The whole capture tool of a robotic arm hangs from this plate. Its datum is the face of a force sensor, 260 mm across, with a 40 mm centring boss 4 mm high, a cable way through it and eight M12 threads on a 220 mm circle. Round the rim, a tubular shell of aluminium 5052-H32, with 390 mm bore and 5 mm wall, in two halves, is fixed on and takes up to 3.2 kN m of bending. On the far side stand two circuit boards with M3 studs, 6 mm long, on 90 x 50 mm, centred 146 mm from the axis on opposite sides. It works indoors. One a year.

The plate has to pass 3.2 kN m from a thin shell to the sensor without slip, since any play would show at the tool's tip. It is a 25 mm disc of 6061-T6, faced on both sides and milled to 390 mm so that the shell halves pull down on its rim.

Round the rim are 22 threaded M8 holes and 12 dowel holes of 10 mm, all at mid-thickness. The dowels are not evenly spaced: the squares of their sines add up to 4.97, and those of their cosines to 7.03. If they alone carry the bending, the worst is the one at 67.5 degrees, with 3,200 / 0.195 x √((0.924 / 4.97)² + (0.383 / 7.03)²) = 3.2 kN. Each pin ends 0.5 mm under the shell's surface with a 1 mm chamfer, so it bears on 10 x 3.5 mm of shell. That is 91 MPa, under half the shell's yield of 193 MPa.

A 40 mm hole fits the sensor's boss and lets the cables through. Eight 13.5 mm holes take the M12 screws. The boards' eight M3 threads are 6.5 mm deep, in core holes of 8 mm. Threads of 8 mm would need core holes of 9.5 mm, and the four outer ones would run 0.4 mm into the core holes of the M8 threads. At 6.5 mm they still take the 6 mm studs, and even the drill's point stops 0.4 mm short of the M8 holes. The far edge has a 1 mm chamfer.

The model, in CadQuery:

```python
"""Tool base."""

from math import cos, radians, sin
import cadquery as cq

PITCH = {3: 0.5, 4: 0.7, 5: 0.8, 6: 1, 8: 1.25, 10: 1.5, 12: 1.75, 16: 2, 20: 2.5, 24: 3}
CLEAR = {3: 3.4, 5: 5.5, 6: 6.6, 8: 9, 10: 11, 12: 13.5, 16: 17.5, 20: 22, 24: 26, 36: 39}  # ISO 273
LEAD = 1  # chamfer of the far edge
BOARD_HOLES = (90, 50)
BOARD_TAPPED = 6.5  # tapped so shallow that the core holes clear the rim's M8 holes
TOOL_D, TOOL_WALL = 400, 5
TOOL_SCREW, TOOL_TAPPED = 8, 22
SHELL_DOWEL_D, SHELL_DOWEL_HOLE = 10, 22  # pins to ISO 8735; their holes are reamed through shell and plate together
TOOL_PLATE = TOOL_D - 2 * TOOL_WALL
TOOL_FLANGE_PCD, TOOL_FLANGE_N, TOOL_FLANGE_M = 220, 8, 12
SENSOR_PILOT = 40
TOOL_BASE_T, TOOL_BASE_BOARD_Y = 25, 146
SHELL_SCREWS = range(15, 180, 15)
SHELL_DOWELS = (7.5, 37.5, 67.5, 112.5, 142.5, 172.5)


def polar(r, angle):
    return r * cos(radians(angle)), r * sin(radians(angle))


def corners_of(size, centre=(0, 0)):
    return [(centre[0] + a * size[0] / 2, centre[1] + b * size[1] / 2) for a, b in ((1, 1), (-1, 1), (-1, -1), (1, -1))]


TOOL_BOARDS = [p for side in (1, -1) for p in corners_of(BOARD_HOLES, (0, side * TOOL_BASE_BOARD_Y))]


def rim_drills(angles, z, d, deep):
    """Drills that go in from the shell's outside towards the axis, in both halves."""
    return cq.Compound.makeCompound([
        cq.Solid.makeCylinder(
            d / 2, deep,
            cq.Vector(*polar(TOOL_D / 2, half + angle), z),
            cq.Vector(*polar(-1, half + angle), 0),
        )
        for half in (0, 180) for angle in angles
    ])


t = TOOL_BASE_T
screw_core = TOOL_SCREW - PITCH[TOOL_SCREW]

base = (
    cq.Workplane("XY")
    .circle(TOOL_PLATE / 2)
    .extrude(t)
    .edges(">Z")
    .chamfer(LEAD)
    .faces(">Z")
    .workplane(origin=(0, 0, 0))
    .hole(SENSOR_PILOT)
    .polarArray(TOOL_FLANGE_PCD / 2, 180 / TOOL_FLANGE_N, 360, TOOL_FLANGE_N)
    .hole(CLEAR[TOOL_FLANGE_M])
    .pushPoints(TOOL_BOARDS)
    .hole(3, BOARD_TAPPED)
    .pushPoints(TOOL_BOARDS)
    .hole(3 - PITCH[3], BOARD_TAPPED + 3 * PITCH[3])
    .cut(rim_drills(SHELL_SCREWS, t / 2, TOOL_SCREW, TOOL_TAPPED))
    .cut(rim_drills(SHELL_SCREWS, t / 2, screw_core, TOOL_TAPPED + 3 * PITCH[TOOL_SCREW]))
    .cut(rim_drills(SHELL_DOWELS, t / 2, SHELL_DOWEL_D, SHELL_DOWEL_HOLE))
)

result = base
```
